The rear arm of a small drone is a channel open below, ending in a round motor pod; this part closes both, keeps three wires in, and gives the craft a foot there. Take the hinge axis at the arm's underside as datum, y along the arm: the channel is 6.1 mm wide between x −3.8 and 2.3 and starts at y 5.2, the underside lies at z 0 up to y 53 and then drops to z −5.1 at y 62, and the pod's opening is 16.8 mm across round (−5.5, 70.5). Bosses with 1.1 mm screw holes end at (−1.4, 17, 1.8), (−1.4, 34, 1.8) and (−10.5, 73.4, −3.3), the ground is at z −13.4, and a landing on one foot puts the craft's whole 2.5 N on it; we build 60,000 a year.

One PC-ABS moulding does all three jobs, which saves a joint between lid and foot.

The strip is 1.0 mm thick and lies inside the channel with 0.16 mm of play a side. It follows the step down to the pod, where it widens into a 1.2 mm cap. Its outside is flush with the arm.

The foot stands under the pod's far rim and reaches the ground 8.3 mm below it. It tapers from 8.4 × 3.4 mm to 5.6 × 2.6 mm, so it draws from the mould, and 2.5 N hardly loads it. A slot cores its root from above, because a solid lump there would sink.

At each of the three bosses a 4.3 mm thickening gives the screw a seat, with the head in a well. The well is 0.8 mm deep and the head of a 1.4 mm screw 1.16 mm high, so it stands 0.36 mm proud, still well clear of the ground.

The part in CadQuery (millimetres):

```python
"""Left rear strip."""

import math
import cadquery as cq

WALL, ARM_WALL = 1.0, 1.2
DRAFT, DEEP_DRAFT = 1.0, 0.6
CLEAR = 1.6
HEAD_ROOM = 3.1
KNUCKLE_R = 5.0
REAR_HINGE = (26, 44.5, 13.4)
ARM_INNER = -3.5
REAR_BAR = [(0, 0, 8.7, 8.8), (7, 0, 8.2, 8.8), (35, 0, 5.8, 7.0), (53, 0, 4.4, 5.0), (61, -4.2, 1.0, 1.1), (69, -4.2, 1.0, 1.1)]
REAR_POD = (-5.5, 70.5, -5.1, 1.6)  # from the hinge, on the left side: x, y, bottom, top
POD_R, POD_DRAFT = 9.1, 2.5
STRIP_T = 1.0
STRIP_SCREWS = (17, 34)
FOOT_TOP, FOOT_TIP, FOOT_TURN, FOOT_PAD = (-4.2, 4.2, 5.2, 8.6), (-2.8, 2.8, 5.7, 8.3), 9, 1.5


def slope(degrees):
    return math.tan(math.radians(degrees))


def rectangle(x0, x1, y0, y1, r, z, inset=0.0):
    """A rounded rectangle at height z, drawn in by inset."""
    return (
        cq.Sketch()
        .rect(x1 - x0 - 2 * inset, y1 - y0 - 2 * inset)
        .vertices()
        .fillet(r - inset)
        .moved(cq.Location(cq.Vector((x0 + x1) / 2, (y0 + y1) / 2, z)))
    )


def turned(profile, x, y):
    """A solid of revolution about an upright axis, from a closed profile of (radius, z)."""
    return cq.Workplane("XZ", origin=(x, y, 0)).polyline(profile).close().revolve(360, (0, 0), (0, 1))


def peg(x, y, root, tip, d):
    """A drafted boss that is d across at its tip."""
    return turned([(0, root), (d / 2 + (tip - root) * slope(DRAFT), root), (d / 2, tip), (0, tip)], x, y)


def screw_well(x, y, mouth, seat, end):
    """Room for a screw's head from mouth to seat, and for its shank on to end."""
    head = HEAD_ROOM / 2
    return turned(
        [(0, mouth), (head + (seat - mouth) * slope(DEEP_DRAFT), mouth), (head, seat), (CLEAR / 2, seat), (CLEAR / 2, end), (0, end)],
        x, y,
    )


x, y, low, top = -REAR_POD[0], *REAR_POD[1:]


def on_foot(body):
    return body.rotate((0, 0, 0), (0, 0, 1), FOOT_TURN).translate((x, y, 0))


# Closes the arm's channel
inner, outer = ARM_INNER + ARM_WALL, KNUCKLE_R - ARM_WALL
plan = [
    (inner, KNUCKLE_R + 0.4),
    (outer, KNUCKLE_R + 0.4),
    (outer, y - 8.2),
    (x + 0.8, y - 6.8),
    (x + 0.8, y - 4.3),
    (x - 2.6, y - 4.3),
    (inner, y - 7.5),
]
line = [(-30, 0), *((r[0], r[1]) for r in REAR_BAR[1:-1]), (REAR_BAR[-2][0] + 1.2, low), (100, low)]
band = (
    cq.Workplane("YZ")
    .polyline(line + [(s, z + STRIP_T) for s, z in reversed(line)])
    .close()
    .extrude(40, both=True)
)
strip = (
    cq.Workplane("XY", origin=(0, 0, -10))
    .polyline(plan)
    .close()
    .offset2D(-0.16, "intersection")
    .extrude(20)
    .intersect(band)
)

# The lid under the pod
cap_r = POD_R - WALL - 0.12 + (top - low - ARM_WALL) * slope(POD_DRAFT)
cap = cq.Workplane("XY", origin=(x, y, low)).circle(cap_r).extrude(ARM_WALL)

# The foot, bevelled at the tip; a seam sets off its pad
levels = [(FOOT_PAD, 0), (FOOT_PAD - 0.1, 0.12), (0.4, 0.17), (0, 0.5)]
foot = (
    cq.Workplane("XY")
    .placeSketch(
        rectangle(*FOOT_TOP, 1.2, low),
        *(rectangle(*FOOT_TIP, 0.8, rise - REAR_HINGE[2], inset) for rise, inset in levels),
    )
    .loft(ruled=True)
)
hollow = (FOOT_TIP[0] + 0.9, FOOT_TIP[1] - 0.9, 6.2, 7.2, 0.3)
core = (
    cq.Workplane("XY")
    .placeSketch(
        rectangle(*hollow, low + 2, -0.1),
        rectangle(*hollow, low - 3.5, -0.1 + 5.5 * slope(DRAFT)),
    )
    .loft(ruled=True)
)
strip = strip.union(cap).union(on_foot(foot)).cut(on_foot(core))

# x, y and the height at which strip and arm meet
screws = [(1.4, s, STRIP_T + 0.8) for s in STRIP_SCREWS]
screws.append((x + 5.8 * math.cos(math.radians(30)), y + 5.8 * math.sin(math.radians(30)), low + STRIP_T + 0.8))
for sx, sy, sz in screws:
    strip = strip.union(peg(sx, sy, sz - 1.4, sz, 4.3)).cut(screw_well(sx, sy, sz - 3, sz - 1, sz + 1))

result = strip.mirror("YZ")
```
